The middle section of a DN80 ball valve must come out while both pipe ends stay welded. From the ball's centre, the ends clamp it at ±50.5 mm, with 3 mm spigots 121.9 mm across and gaskets reaching 127 mm, 1.5 mm thick. Seats 121.8 mm across reach in to 35 mm, round a floating 118 mm ball. Four M12 bolts run past on a 160 mm circle, at 45 degrees; the body must swing out on one. The 24 mm stem enters from inside, with a 34 mm thrust washer topping out at 65 mm. Packing, 32 mm across, starts at 75 mm; its 45 mm springs and nut end at 107 mm. The actuator's F07 face (M8, 55 mm recess 3 mm deep) lies at 109 mm and reacts 129 Nm. It sees 69 bar cold, 175 °C steam and weather. Make 5,000 a year.

The body has to hold pressure, carry the actuator and leave the line sideways. Investment casting in 316 forms neck, pad and swing lug in one piece, and only the mating faces, bores and holes are cut.

The cavity is 120 mm across, 1 mm clear of the ball all round. Its wall is 6 mm, and 5 mm where the 122 mm seat recess ends. There 69 bar gives 6.9 x 61 / 5 = 84 MPa, against a yield of 205. The end bands are 138 mm across, which leaves 5.5 mm outside the gaskets.

The lug has a 13.5 mm hole for one tie bolt. The stem's pocket opens only inward, so the thrust washer and whatever bears on it cannot pass the 24.1 mm bore above.

Four arms carry the pad from the 41 mm neck. They lie between the F07 holes, so bolt heads fit underneath. A 51 mm opening in the pad clears the springs and nut.

The part in build123d (millimetres):

```python
"""Valve body."""

from math import cos, pi, radians, sqrt, tan
from build123d import *

UP = (Align.CENTER, Align.CENTER, Align.MIN)
CLEAR = {4: 4.5, 5: 5.5, 6: 6.6, 8: 9, 10: 11, 12: 13.5}
PITCH = {3: 0.5, 4: 0.7, 5: 0.8, 6: 1, 8: 1.25, 12: 1.75, 13.16: 1.337, 24: 1.5, 26.44: 1.814}
TAP_DRILL = {3: 2.5, 4: 3.3, 5: 4.2, 6: 5, 8: 6.8, 13.16: 11.8, 26.44: 24.5}
POINT = 140  # drill point
PORT = 76
BODY_L, BODY_D, WAIST_L, WAIST_D, CAVITY_D = 101, 138, 75, 132, 120
PANEL_H, FIELD_W, FIELD_H, FIELD_DEPTH = 32, 37, 25, 0.3
GASKET_D = 127
GASKET_ROOM = 1.5
SEAT_D = 122
SEAT_FRONT = 35
TIE_R = 80
TIE = TIE_R * cos(pi / 4)
LUG_T, LUG_R = 8.5, 11.5
NECK_D, NECK_TOP, ARM_W, ARM_R = 41, 86, 20, 32.5
PAD_W, PAD_UNDER, PAD_T, PAD_TOP, PAD_FACE_D, PAD_HOLE = 92, 98.5, 9, 109, 83, 51
F07 = 70
F10 = 102
REGISTER_D = 55
REGISTER_H = 3
STEM_D = 24
THRUST_D = 34
THRUST_Z = 63
THRUST_T = 2
STEM_LEAD = (0.5, 2)
PACK_D = 32
PACK_Z = 75


def level(z, down=False):
    return Plane((0, 0, z), (1, 0, 0), (0, 0, -1 if down else 1))


def turned(points, axis=Axis.Z, mode=Mode.ADD):
    """Revolves (radius, place along the axis) points."""
    with BuildSketch(Plane.XZ if axis == Axis.Z else Plane.YX) as half:
        with BuildLine():
            Polyline(*points, close=True)
        make_face()
    revolve(half.sketch, axis, mode=mode)


def rounded(corners):
    """An outline from (x, y, corner radius) points."""
    with BuildSketch() as outline:
        with BuildLine():
            Polyline(*[c[:2] for c in corners], close=True)
        make_face()
        for x, y, r in corners:
            if r:
                fillet(outline.vertices().sort_by_distance((x, y, 0))[0], r)
    return outline.sketch


def flatted(d, x, y):
    """A circle cut down to flats x and y apart."""
    with BuildSketch() as outline:
        Circle(d / 2)
        Rectangle(x, y, mode=Mode.INTERSECT)
    return outline.sketch


def drill_depth(d, depth):
    return depth + 2 * PITCH[d]


def drilled(places, d, depth, way=(0, 0, -1), tapped=False):
    """Holes that end in a drill's point; a tapped one is drilled deeper than its thread."""
    r, end = (TAP_DRILL[d] / 2, drill_depth(d, depth)) if tapped else (d / 2, depth)
    with BuildPart() as hole:
        turned([(0, 0), (r, 0), (r, end), (0, end + r / tan(radians(POINT / 2)))])
        Cylinder(d / 2, depth, align=UP)
    with Locations(*[Plane(p, z_dir=way) for p in places]):
        add(hole.part, mode=Mode.SUBTRACT)


def grid(dx, dy):
    return [(i * dx / 2, j * dy / 2) for i, j in ((-1, -1), (1, -1), (1, 1), (-1, 1))]


def bolt_circle(d):
    return grid(d / sqrt(2), d / sqrt(2))


def at(points, z):
    return [(x, y, z) for x, y in points]


def valve_body_casting(stock=0):
    end, waist = BODY_L / 2 + stock, WAIST_L / 2
    with BuildPart() as p:
        half = [(WAIST_D / 2, waist), (BODY_D / 2, waist + 3.5), (BODY_D / 2, end), (0, end)]
        turned(half + [(r, -x) for r, x in reversed(half)], Axis.X)
        with BuildPart() as lug:  # with the ends eased off their spigots, the body swings out about this tie bolt
            with BuildSketch(Plane.YZ):
                add(rounded([(0, 33, 0), (0, TIE + LUG_R + 5, 0), (-TIE - 2 * LUG_R, TIE + LUG_R - 2, LUG_R), (-TIE + 3, 33, 0)]))
            extrude(amount=LUG_T / 2, both=True)
            fillet(lug.edges().filter_by(Plane.YZ), 2)
        Cylinder(NECK_D / 2, NECK_TOP, align=UP)
        barrel = p.faces().filter_by(GeomType.CYLINDER).sort_by(SortBy.AREA)[-1]
        fillet([e for e in barrel.edges() if e.center().Z > 20 and abs(e.center().X) < NECK_D / 2 + 1], 3)
        with BuildSketch(Plane.YZ):  # spine between the two end bands
            Circle(BODY_D / 2)
            Polygon((-22, 57), (22, 57), (9, 70), (-9, 70), align=None, mode=Mode.INTERSECT)
        extrude(amount=waist + 4, both=True)
        fillet([e for e in p.edges() if waist + 1 < abs(e.center().X) < waist + 3 and e.center().Z > 60 and abs(e.center().Y) > 5], 5)
        with BuildSketch(Plane.YZ):  # flat rating panels
            chamfer(Rectangle(WAIST_D + 1, PANEL_H).vertices(), 2.5)
        extrude(amount=waist + 3, both=True)
        with BuildSketch(Plane.XZ.offset((WAIST_D + 1) / 2)):  # sunk field for the rating
            RectangleRounded(FIELD_W, FIELD_H, 1.5)
        extrude(amount=-FIELD_DEPTH, mode=Mode.SUBTRACT)
        arm = [(NECK_D / 2 - 3, NECK_TOP - 11, 0), (ARM_R, NECK_TOP - 5, 8), (ARM_R, PAD_UNDER, 0)]
        for plane in (Plane.XZ, Plane.YZ):
            with BuildPart() as arms:
                with BuildSketch(plane):
                    add(rounded(arm + [(-x, z, r) for x, z, r in reversed(arm)]))
                extrude(amount=ARM_W / 2, both=True)
                fillet(arms.edges().filter_by(plane).filter_by_position(Axis.Z, 0, PAD_UNDER - 1), 1.5)
        with BuildPart() as pad:
            with BuildSketch(level(PAD_UNDER)) as plan:
                RectangleRounded(PAD_W, PAD_W, 11)
                with Locations((0, -PAD_W / 2)):  # notch for a hand lever's lock
                    Rectangle(22, 12, mode=Mode.SUBTRACT)
                fillet(plan.vertices().filter_by_position(Axis.X, -12, 12), 1.5)
            extrude(amount=PAD_T)
            fillet(pad.edges().filter_by(Plane.XY), 0.8)
        extrude(level(PAD_UNDER) * flatted(PAD_FACE_D, PAD_W, PAD_W - 14), PAD_TOP + stock - PAD_UNDER)
        with Locations((0, 0, PAD_TOP)):
            Cylinder(REGISTER_D / 2 - 0.05 + stock, REGISTER_H - 0.5 + stock, align=UP)
        with Locations((0, 0, NECK_TOP)):
            Cylinder(PAD_HOLE / 2, 40, align=UP, mode=Mode.SUBTRACT)
        Cylinder(CAVITY_D / 2, 2 * end, rotation=(0, 90, 0), mode=Mode.SUBTRACT)
        with Locations((0, -TIE, TIE)):
            Cylinder(CLEAR[12] / 2, LUG_T, rotation=(0, 90, 0), mode=Mode.SUBTRACT)
    return p.part


BODY_MOUTH = [(GASKET_D / 2, 0), (GASKET_D / 2, -GASKET_ROOM), (SEAT_D / 2, -GASKET_ROOM),
              (SEAT_D / 2, SEAT_FRONT - BODY_L / 2 - 0.5), (CAVITY_D / 2 - 1, SEAT_FRONT - BODY_L / 2 - 2.5)]

with BuildPart() as p:
    add(valve_body_casting())
    for s in (1, -1):
        turned([(r, s * (BODY_L / 2 + x)) for r, x in BODY_MOUTH + [(PORT / 2, 0)]], Axis.X, Mode.SUBTRACT)
    roof, bore = THRUST_Z + THRUST_T, STEM_D / 2 + 0.05
    turned([(0, 0), (THRUST_D / 2, 0), (THRUST_D / 2, roof), (bore + STEM_LEAD[0], roof), (bore, roof + STEM_LEAD[1]), (bore, PACK_Z),
            (PACK_D / 2, PACK_Z), (PACK_D / 2, NECK_TOP - 0.5), (PACK_D / 2 + 0.5, NECK_TOP), (0, NECK_TOP)], mode=Mode.SUBTRACT)
    drilled(at(bolt_circle(F07), PAD_TOP), CLEAR[8], 11)
    drilled(at(bolt_circle(F10), PAD_TOP), CLEAR[10], 11)

result = p.part
```
